Design the foot that ends each of a cargo drone's four legs. It is the only spring in the landing gear.

The drone weighs 92 kg and lands unloaded at 0.7 m/s, with its rotors still carrying its weight. Deceleration must stay within 3 g.

Datum: the ground, below the foot's middle. The leg ends in a 33 mm wide plate whose underside is 51.5 mm up. It is level from 11 mm ahead to 37 mm behind, and slopes down to 41.5 mm at 36 mm ahead. A lug 16 mm wide hangs from it to 42.5 mm, between 10.5 mm ahead and 23.5 mm behind. Two plain 4.3 mm cross holes for M4 screws pass through the lug at 46.5 mm height, 5 mm ahead and 18 mm behind.

Expect wet grass, grit and concrete. Either side of the drone must take the same foot. 400 a year.

Each foot stops 23 kg. For 3 g from 0.7 m/s the stiffness can't exceed 23 × (29.4/0.7)² = 40.6 N/mm, and the stop takes about 17 mm. I aim for 40 N/mm, and the first mouldings must prove it. That is only 1.5% under the limit, and TPU varies by more from batch to batch and stiffens in the cold: 10% more stiffness gives 3.1 g. So they must also be pressed at the lowest temperature the drone will land in, and if they pass 40.6 N/mm, a softer grade goes into the same mould. That foot sinks deeper, most of all in the heat, and turns hard once its leaves meet the sole. So it must also be pressed at the highest temperature, and take up the landing's ½ × 23 × 0.7² = 5.6 J before the force passes 23 × 29.4 = 676 N. If no grade does both, the leaves must be redrawn.

A solid block 50 mm high would be far too stiff. Two curved hollows through the width leave three S-shaped leaves between a cap and a sole, and these bend instead. The toe runs out to 85 mm behind the middle, which gives the leaves length. Small grooves across the sole form a tread.

TPU of 74 Shore D suits this: it springs back, grips and stands wear. At 400 a year a mould pays. It parts down the middle with 0.6 degrees of draft; one slide forms the leg's seat and another the slots in front. Each side has seats that take either a screw head or a nut, so one foot fits both sides.

CAD program (build123d, mm):

```python
"""Foot. Three S-shaped leaves between a cap and a treaded sole, its toe pointing aft. Polyurethane of 74 Shore D. At the 40 N/mm aimed for, a touchdown at 0.7 m/s takes 17 mm, and stays under 3 g."""

from typing import NamedTuple
from build123d import *

DRAFT = 1.5
LEG_TOP = (259, 193, 1, 49, 23, 42)  # z, ridge x, middle y, half width, depth of the skin, depth of the web
LEG_FOOT = (55, 326, 30, 28, 15, 28)
FOOT_X, FOOT_W, FOOT_TOP, SOLE_PLATE_T = 313.5, 33, 51.5, 4.5
FOOT_SCREW_Y, FOOT_SCREW_Z, FOOT_LUG_W = (-5, 18), 46.5, 16
X = Vector(1, 0, 0)
Z = Vector(0, 0, 1)
SIDES = (-1, 1)
PITCH = {3: 0.5, 4: 0.7, 5: 0.8, 6: 1, 8: 1.25}
CORE = {3: 2.5, 4: 3.3, 5: 4.2, 6: 5, 8: 6.8}


def point(place, *xyz):
    return (place * Pos(*xyz)).position


def way(place, *xyz):
    return point(place, *xyz) - place.position


def across(y):
    """The plane of a section across the foot: its sketch is drawn in x and z, and extrudes forward."""
    return Plane.XZ.offset(-y)


class Bore(NamedTuple):
    """A drilled hole. d and depth are the thread's if it is tapped; sink is a countersink's diameter."""
    at: tuple
    along: Vector
    d: float
    depth: float
    kind: str = "plain"  # plain, flat, pointed, recess (over a countersink), reamed, tapped, tapped through
    sink: float = 0

    @property
    def drilled(self):
        return self.depth + 2 * PITCH[self.d] if self.kind == "tapped" else self.depth

    def placed(self, place):
        return self._replace(at=point(place, *self.at), along=way(place, *self.along))

    def mirrored(self):
        return self._replace(at=Vector(self.at) - 2 * X * Vector(self.at).X, along=self.along - 2 * X * self.along.X)


def drill(bores):
    """Cuts the holes into the piece that is being built."""
    tools = []
    for b in bores:
        mouth = Plane(Vector(b.at), z_dir=b.along)
        tools.append(Solid.make_cylinder(b.d / 2, b.depth, mouth))
        if b.kind == "tapped":
            tools.append(Solid.make_cylinder(CORE[b.d] / 2, b.drilled - b.depth, mouth.offset(b.depth)))
        if b.kind == "pointed":
            tools.append(Solid.make_cone(b.d / 2, 0, 0.3 * b.d, mouth.offset(b.depth)))
        if b.sink:
            tools += [Solid.make_cone(b.sink / 2, b.d / 2, (b.sink - b.d) / 2, mouth), Solid.make_cylinder(b.sink / 2, 0.3, mouth.offset(-0.3))]
    add(tools, mode=Mode.SUBTRACT)


def anticlockwise(points):
    return list(points if sum(a[0] * b[1] - a[1] * b[0] for a, b in zip(points, [*points[1:], points[0]])) > 0 else points[::-1])


def outline(points, radii=0):
    """A face through the points, with rounded corners."""
    radii = radii if isinstance(radii, (tuple, list)) else [radii] * len(points)
    with BuildSketch() as shape:
        Polygon(*anticlockwise(points), align=None)
        for corner, r in zip(points, radii):
            if r:
                fillet(shape.vertices().sort_by_distance((*corner, 0))[0], r)
    return shape.sketch


def inset(points, by):
    """The corners of an anticlockwise outline, moved inward."""
    corners = [Vector(p) for p in points]
    inward = [Z.cross(b - a).normalized() for a, b in zip(corners, corners[1:] + corners[:1])]
    return [tuple(p + (a + b) * by / (1 + a.dot(b)))[:2] for p, a, b in zip(corners, inward[-1:] + inward[:-1], inward)]


def drafted(plan, z, to, plane=Plane.XY, draft=DRAFT):
    """A solid from a plan at z to the height `to`, narrowing by the draft."""
    with BuildPart() as solid:
        face = (plane.offset(z) * plan).face()
        extrude(face if face.normal_at().dot(plane.z_dir) * (to - z) > 0 else -face, abs(to - z), taper=draft)
    return solid.part


def leg_row(z):
    t = (z - LEG_FOOT[0]) / (LEG_TOP[0] - LEG_FOOT[0])
    return [a + (b - a) * t for a, b in zip(LEG_FOOT, LEG_TOP)]


def leg_edge(z):
    """The x of the edges of the leg's skin. The leg is cast, and the die for its wax parts there."""
    row = leg_row(z)
    return row[1] - row[4]


def polygon_at(corners, x_of):
    """A face through corners in y and z, on the plane whose x is a function of z."""
    return Face(Wire.make_polygon([(x_of(z), y, z) for y, z in corners]))


SOLE = ((-36, FOOT_TOP - 10), (-11, FOOT_TOP), (37, FOOT_TOP))  # the face between leg and foot, from the foot's middle
FOOT = Pos(FOOT_X, LEG_FOOT[2], 0)


def leg_end(corners, width):
    """A bar across the leg's foot, drafted both ways from the wax die's parting."""
    corners = anticlockwise([(y + LEG_FOOT[2], z) for y, z in corners])
    inner, outer = (polygon_at(inset(corners, 0.02 * width), lambda z: FOOT_X + s * width / 2) for s in SIDES)
    return Solid.make_loft([face.wire() for face in (inner, polygon_at(corners, leg_edge), outer)], ruled=True)


def sole_plate():
    return leg_end([*SOLE, *[(y, z + SOLE_PLATE_T) for y, z in SOLE[::-1]]], FOOT_W)


def foot_lug(grow=0.0):
    (front, rear), low, high = (y + s * (5.5 + grow) for y, s in zip(FOOT_SCREW_Y, SIDES)), FOOT_SCREW_Z - 4 - grow, FOOT_TOP + 2
    return leg_end([(front, high), (front, low + 2), (front + 2, low), (rear - 2, low), (rear, low + 2), (rear, high)], FOOT_LUG_W + 2 * grow)


FOOT_SEAT, FOOT_DRAFT = 11.5, 0.6  # screw heads and nuts lie this far from the foot's middle
FOOT_OUTSIDE = ([(SOLE[0][0] + 1.5, SOLE[0][1] + 1.4), (SOLE[1][0], FOOT_TOP + 1.4), (36, FOOT_TOP + 1.4), (39.5, 49.5), (50, 33), (64.5, 17), (76, 20.5), (85, 17), (85, 0), (5, 0), (-13, 18)],
                (0, 0, 0, 4, 60, 5, 8, 7, 10, 22, 60))  # corners and radii
FOOT_HOLLOWS = (([(-27, 41), (-13, 46.5), (-13, 37.5), (10, 36), (23.5, 11.5), (48, 4.5), (7, 4.5), (-9.5, 21)], (1.5, 2, 3, 21, 24, 0.6, 18, 55)),
                ([(10, 40), (27, 40), (28, 47), (35.7, 47), (46.2, 30.5), (63, 11.8), (76, 15.8), (80.5, 14), (80.5, 4.5), (56, 4.5), (51, 8.3), (27, 15.7), (15.5, 35.5)],
                 (0.6, 2.5, 3, 3.5, 64, 9.5, 3.5, 3, 5.5, 2, 6, 19, 25)))
TREAD = [(-5, 9.5), (-0.5, 5.5), (4.5, 2.4), (10, 0.4), *[(y, 0) for y in range(16, 77, 6)]]


def foot_plan():
    with BuildSketch() as plan:
        add(outline(*FOOT_OUTSIDE))
        add([outline(*hollow) for hollow in FOOT_HOLLOWS], mode=Mode.SUBTRACT)
        with Locations(*TREAD):
            Circle(1, mode=Mode.SUBTRACT)
    return plan.sketch


def foot_slots():
    """The slot down the front and the middle leaf, and the notch over it."""
    with BuildPart() as slots:
        for z, length, width, end in ((17.5, 23, 6, 42), (42, 14, 4, -27)):
            with BuildSketch(across(-70)):
                with Locations((0, z)):
                    SlotOverall(length, width, rotation=90)
            extrude(amount=-70 - end)
    return slots.part


def foot_seat():
    """The leg's sole plate and its lug."""
    return [FOOT.inverse() * sole_plate(), FOOT.inverse() * foot_lug(0.5)]


with BuildPart() as foot:
    add([drafted(foot_plan(), 0, s * FOOT_W / 2, Plane.YZ, FOOT_DRAFT) for s in SIDES])
    add([foot_slots(), *foot_seat()], mode=Mode.SUBTRACT)
    drill([Bore((FOOT_W, y, FOOT_SCREW_Z), -X, 4.3, 2 * FOOT_W) for y in FOOT_SCREW_Y])
    drill([Bore((s * (FOOT_SEAT + 3), y, FOOT_SCREW_Z), s * X, 8.5, 10) for y in FOOT_SCREW_Y for s in SIDES])
    for s in SIDES:  # either side takes a head or holds a nut
        with BuildSketch(Plane.YZ.offset(s * FOOT_SEAT)):
            with Locations(*[(y, FOOT_SCREW_Z) for y in FOOT_SCREW_Y]):
                RegularPolygon(3.65, 6, major_radius=False)
        extrude(amount=3 * s, mode=Mode.SUBTRACT)

result = foot.part
```
